- Face of a hand-held two-stick radio; 10,000 a year, within 170 x 120 mm.
- Datum: seam z = 0, z toward the pilot, x = 0 central, y up from the grips' tips.
- Gimbals at (±42, 60): 36.6 across, front at z = 10.5, ears' front at z = 7, holes 34 square.
- Board front at z = 3.2, holes at (±16, 24.4) and (±14.5, 87.5). Under the USB-C socket a lip of the board, 12 wide at x = -7, reaches down to y = 20.2.
- Rear shell: sockets 4.7 across, 1 deep, at (±66, 13), (±46, 87), (±31, 33). All screws are 2 mm tapping.
- Keys, flanges up to z = 9.2: round, 9.2 across, at (0, 60.4); slides 4.6 x 7 at (±7.7, 45.6), moving 2 along y; wedges with corners (±1.4, 28.8), (±20.5, 28.8), (±10.9, 35.8), (±1.4, 35.8).
- Lamp window 22 x 9.6 at (0, 79.6), glued behind the face. Its bars, 2.3 wide, stand 1.8 into the face: one 19.3 long at (0, 82), two 5.7 long at (±5.5, 77.3).
- Across the seam in the lower wall: USB-C socket 8.9 x 3.2 at x = -7, z = 0; power slider 6 x 3.5 at x = 8, z = -0.25, moving 2 along x.

ABS suits a handled shell with many tapping screws, and at this volume it is injection moulded, with 2 mm walls and 1.5 degrees of draft on the flanks. The shell is about 151 mm wide.

The bridge between the gimbals has its face at z = 11.5, so its inner side at 9.5 leaves 0.3 mm over the key flanges and no switch is held down. The cheeks rise to 14. Each gimbal sits in a 37 mm hole with 0.2 mm all round, which flares to 44 mm to give the thumb room.

Bosses hang from the face to z = 7 for the gimbals and to 3.2 for the board, so each part is screwed straight to its own height. Six more reach the seam and end in 4.4 mm spigots that locate the rear shell. The USB and slider openings are open at the seam, so the tool forms them without slides.

The model, in CadQuery:

```python
"""Front shell."""

import math
import cadquery as cq

WALL, SHELL_DRAFT = 2, 1.5
INSIDE_R, STEP_R = WALL / 2, 0.6  # corners inside the shells: between walls, and at low steps
SIDE_R, SIDE_CENTRE = 174.5, (-99, 23)  # arc of a flank
TOP_R, TOP_CENTRE = 228, (0, -127)  # arc of the shoulders
BRIDGE_W, BRIDGE_FROM, BRIDGE_TO = 84, 18.5, 97
SCALLOP_FROM, SCALLOP_TO, SCALLOP_D = 15, 78, 0.9  # thumb-sized hollow along each flank
FRONT = (14, 11.5, 7.5, 4, 8, 3.5, 45, ((28.9, 106), (13.3, 77), (13.3, 38), (69.1, -3)))
FACE_Z = FRONT[0]
FIELD_Z = FRONT[1]
STICK_X = 42
STICK_Y = 60
STICK_Z = 1.5
WELL_D, WELL_MOUTH, WELL_DEPTH = 37, 44, 3
GIMBAL_HOLES = 34
GIMBAL_EAR_Z = 4
GIMBAL_EAR_T = 1.5
SHELL_SCREWS = [(s * x, y) for x, y in ((66, 13), (46, 87), (31, 33)) for s in (1, -1)]
BOARD_SCREWS = [(s * x, y) for x, y in ((16, 24.4), (14.5, 87.5)) for s in (1, -1)]
BOSS_D = 4.4
PILOT_D = 1.6
SPIGOT = 1
RADIO_BOARD_T = 1.6
RADIO_BOARD_Z = 1.6
RADIO_BOARD_TOP = RADIO_BOARD_Z + RADIO_BOARD_T
KEY_PLAY = 0.2
OVERRUN = 0.4
ROUND_KEY_Y, ROUND_KEY_D, DISH_D = 60.4, 9.2, 13.6
WEDGE = ((1.4, 28.8), (20.5, 28.8), (10.9, 35.8), (1.4, 35.8))
SLIDE_X, SLIDE_Y, SLIDE_W, SLIDE_L = 7.7, 45.6, 4.6, 7
LAMP_SLOTS, LAMP_SLOT_W = ((0, 82, 19.6), (5.5, 77.3, 6), (-5.5, 77.3, 6)), 2.6  # x, y, length
BADGE = ((5.1, 86.5), (7.9, 98))  # raised panel at the top of the bridge
POWER_SWITCH = (8, 23.6)
SLIDER_W = 6
SLIDER_T = 3.5
USB_X = -7
USB_W = 8.9
USB_H = 3.2
USB_LIP_W, USB_LIP_Y = 12, 20.2  # the board reaches into the wall, under the USB socket's front legs
SWITCH_W = 3.7
SWITCH_TRAVEL = 2


def slope(degrees):
    return math.tan(math.radians(degrees))


def turned(points):
    """Body of revolution about z from (r, z) corners."""
    return cq.Workplane("XZ").polyline(points).close().revolve(360, (0, 0, 0), (0, 1, 0))


def placed(body, points):
    """Copies of the body at the points."""
    return cq.Workplane("XY").pushPoints(points).eachpoint(lambda loc: body.val().moved(loc))


def disc(centre, radius, height, edge, lean=SHELL_DRAFT):
    """A drafted round slab with a rounded rim: the flanks and shoulders are parts of such rims."""
    slab = turned([(0, 0), (radius, 0), (radius - height * slope(lean), height), (0, height)])
    if edge:
        slab = slab.faces(">Z").edges().fillet(edge)
    return slab.rotate((0, 0, 0), (0, 0, 1), 225).translate((*centre, 0))


def radio_body(sizes, wall=0):
    """Outside of a half shell, or with a wall the room in it: two cheeks and the bridge between them."""
    high, low, flank, shoulder, crown, sill, bevel, line = sizes

    scallop_y, scallop_l = (SCALLOP_FROM + SCALLOP_TO) / 2, SCALLOP_TO - SCALLOP_FROM + 1.5 * wall + 1
    scallop = (
        cq.Workplane("XY", origin=(70, scallop_y, high + 1))
        .rect(30, scallop_l)
        .extrude(-(high + 2), taper=SHELL_DRAFT)
        .cut(disc(SIDE_CENTRE, SIDE_R - SCALLOP_D - wall, high + 1, 0, 120 / high))
    )

    plan = cq.Wire.makePolygon([cq.Vector(x, y, 0) for x, y in (*line, (90, line[-1][1]), (90, line[0][1]))], close=True)
    if wall:
        plan = plan.offset2D(-wall, "intersection")[0]
    plan = plan.fillet2D(7 - wall, sorted(plan.Vertices(), key=lambda v: v.X)[:2])
    cheek = cq.Workplane("XY").add(plan).toPending().extrude(low - 0.4 * wall, taper=SHELL_DRAFT)
    cheek = cheek.faces(">Z").wires().toPending().extrude(high - low + (-0.6 * wall if wall else 0.3), taper=bevel)
    if wall:  # both edges of the bevel, along the inner line
        cheek = (
            cheek.edges()
            .filter(lambda e: e.Center().z > 1 and abs(e.startPoint().z - e.endPoint().z) < 0.001)
            .filter(lambda e: e.Center().x < 80 and e.Center().y < line[0][1] - 5)
            .fillet(INSIDE_R)
        )
    front_side = cq.Workplane(cq.Plane((0, wall, 0), (1, 0, 0), (0, 1, -slope(0.6)))).rect(300, 100).extrude(200)
    cheek = (
        cheek.intersect(disc(SIDE_CENTRE, SIDE_R - wall, high - wall, flank - wall))
        .intersect(disc(TOP_CENTRE, TOP_R - wall, high + 0.2 - wall, shoulder - wall))
        .intersect(front_side)
        .cut(scallop)
    )
    if wall:  # the rim of the hollow, then the corners in the grip's tip and in the shoulder
        around_hollow = cq.selectors.BoxSelector(
            (55, scallop_y - scallop_l / 2, 1), (90, scallop_y + scallop_l / 2, high - wall - 0.5)
        )
        cheek = (
            cheek.edges(around_hollow)
            .filter(lambda e: abs(e.startPoint().z - e.endPoint().z) < 8)  # not its full-height inner corners
            .fillet(STEP_R)
        )
        from_seam = cheek.edges().filter(lambda e: e.Center().z > 1 and min(v.Z for v in e.Vertices()) < 0.01).vals()
        corners = [cq.Vertex.makeVertex(90, y, 0) for y in (0, line[0][1])]
        cheek = cheek.newObject([min(from_seam, key=lambda e: e.distance(corner)) for corner in corners]).fillet(INSIDE_R)

    lean = (low - wall) * slope(SHELL_DRAFT)
    half = BRIDGE_W / 2 + wall
    body = (
        cq.Workplane("YZ", origin=(-half, 0, 0))
        .polyline([
            (BRIDGE_FROM + wall, 0),
            (BRIDGE_TO - wall, 0),
            (BRIDGE_TO - wall - lean, low - wall),
            (BRIDGE_FROM + wall + lean, low - wall),
        ])
        .close()
        .extrude(2 * half)
    )
    body = body.edges("|X").edges(">Z").edges(">Y").fillet(crown - wall)
    body = body.edges("|X").edges(">Z").edges("<Y").fillet(sill - wall)
    # the bridge's top corners end inside the cheeks
    ends = (
        cq.Workplane("XY")
        .pushPoints([(s * (line[0][0] + 2 + wall + 10), BRIDGE_TO - 7) for s in (1, -1)])
        .rect(20, 20)
        .extrude(high)
    )
    return body.cut(ends).union(cheek).union(cheek.mirror("YZ"))


def posts(points, z, d, height=26, draft=0.6):
    """Drafted bosses with their small end at z; they grow upward."""
    r = d / 2
    return placed(turned([(0, z), (r, z), (r + height * slope(draft), z + height), (0, z + height)]), points)


def pilots(points, z, depth):
    """Holes for tapping screws, with a lead-in at their mouth z."""
    r = PILOT_D / 2
    return placed(turned([(0, z), (r + 0.3, z), (r + 0.03, z + 0.3), (r - 0.05, z + depth), (0, z + depth)]), points)


def ports():
    """Openings in the seam for the power slider and the USB socket."""
    y, depth = BRIDGE_FROM + WALL / 2, WALL + 0.6
    slider = cq.Workplane("XY", origin=(POWER_SWITCH[0], y, RADIO_BOARD_Z - SWITCH_W / 2)).box(
        SLIDER_W + SWITCH_TRAVEL + 2 * OVERRUN, depth, SLIDER_T + 2 * KEY_PLAY
    )
    usb = (
        cq.Workplane("XY", origin=(USB_X, y, RADIO_BOARD_Z - USB_H / 2))
        .box(USB_W + 2 * KEY_PLAY, depth, USB_H + 2 * KEY_PLAY)
        .edges("|Y")
        .fillet(1.4)
    )
    return slider.union(usb)


def lip_room():
    """Relief in the front shell's wall for the lip of the board."""
    return (
        cq.Workplane("XY", origin=(USB_X, USB_LIP_Y - 0.3 + WALL / 2, 0))
        .rect(USB_LIP_W + 3, WALL)
        .extrude(RADIO_BOARD_TOP + 0.3, taper=SHELL_DRAFT)
    )


STICKS = [(STICK_X, STICK_Y), (-STICK_X, STICK_Y)]
GIMBAL_SCREWS = [(s * STICK_X + a * GIMBAL_HOLES / 2, STICK_Y + b * GIMBAL_HOLES / 2) for s in (1, -1) for a in (1, -1) for b in (1, -1)]
GIMBAL_SEAT = STICK_Z + GIMBAL_EAR_Z + GIMBAL_EAR_T


def front_openings():
    """All that is sunk into the face or goes through it."""
    under = FIELD_Z - WALL
    through = WALL + 0.1
    wells = placed(
        turned([
            (0, under),
            (WELL_D / 2, under),
            (WELL_D / 2 + 0.05, FACE_Z - WELL_DEPTH),
            (WELL_MOUTH / 2, FACE_Z),
            (WELL_MOUTH / 2 + 1, FACE_Z + 1),
            (0, FACE_Z + 1),
        ]),
        STICKS,
    )
    hole = ROUND_KEY_D / 2 + KEY_PLAY
    round_key = turned([
        (0, under),
        (hole, under),
        (hole, FIELD_Z - 0.8),
        (DISH_D / 2, FIELD_Z),
        (DISH_D / 2, FIELD_Z + 0.1),
        (0, FIELD_Z + 0.1),
    ]).translate((0, ROUND_KEY_Y, 0))
    plane = cq.Workplane("XY", origin=(0, 0, under))
    wedge = (
        plane.polyline(WEDGE)
        .close()
        .offset2D(KEY_PLAY, "intersection")
        .extrude(through)
        .edges("|Z")
        .fillet(1 + KEY_PLAY)
    )
    slides = (
        cq.Workplane("XY", origin=(0, 0, under))
        .pushPoints([(SLIDE_X, SLIDE_Y), (-SLIDE_X, SLIDE_Y)])
        .rect(SLIDE_W + 2 * KEY_PLAY, SLIDE_L + SWITCH_TRAVEL + 2 * OVERRUN)
        .extrude(through)
        .edges("|Z")
        .fillet(1.4)
    )
    cuts = round_key.union(wells).union(wedge).union(wedge.mirror("YZ")).union(slides)
    for x, y, length in LAMP_SLOTS:
        cuts = cuts.union(cq.Workplane("XY", origin=(x, y, under)).slot2D(length, LAMP_SLOT_W).extrude(through))
    return cuts


outside = radio_body(FRONT)

panel = cq.Wire.makePolygon([cq.Vector(x, y, 0) for x, y in (*BADGE, *[(-x, y) for x, y in BADGE[::-1]])], close=True)
panel = panel.fillet2D(1, sorted(panel.Vertices(), key=lambda v: v.Y)[:2])
badge = (
    cq.Workplane("XY")
    .add(panel)
    .toPending()
    .extrude(FACE_Z, taper=0.6)
    .intersect(outside.translate((0, -0.1, 0.5)))
)

low = FIELD_Z - WALL
room = (
    radio_body(FRONT, WALL)
    .cut(placed(turned([(0, low), (WELL_D / 2 + 1.6, low), (WELL_MOUTH / 2 + 1.6, FACE_Z - 1), (0, FACE_Z - 1)]), STICKS))
    .cut(posts(SHELL_SCREWS, 0, BOSS_D))
    .cut(posts(BOARD_SCREWS, RADIO_BOARD_TOP, BOSS_D))
    .cut(posts(GIMBAL_SCREWS, GIMBAL_SEAT, BOSS_D))
)

shell = (
    outside.union(badge)
    .cut(room)
    .union(cq.Workplane("XY").pushPoints(SHELL_SCREWS).circle(BOSS_D / 2).extrude(-SPIGOT))
    .cut(pilots(SHELL_SCREWS, -SPIGOT, 11.5))
    .cut(pilots(BOARD_SCREWS, RADIO_BOARD_TOP, 5.5))
    .cut(pilots(GIMBAL_SCREWS, GIMBAL_SEAT, 5))
    .cut(front_openings())
    .cut(ports())
    .cut(lip_room())
)

result = shell
```
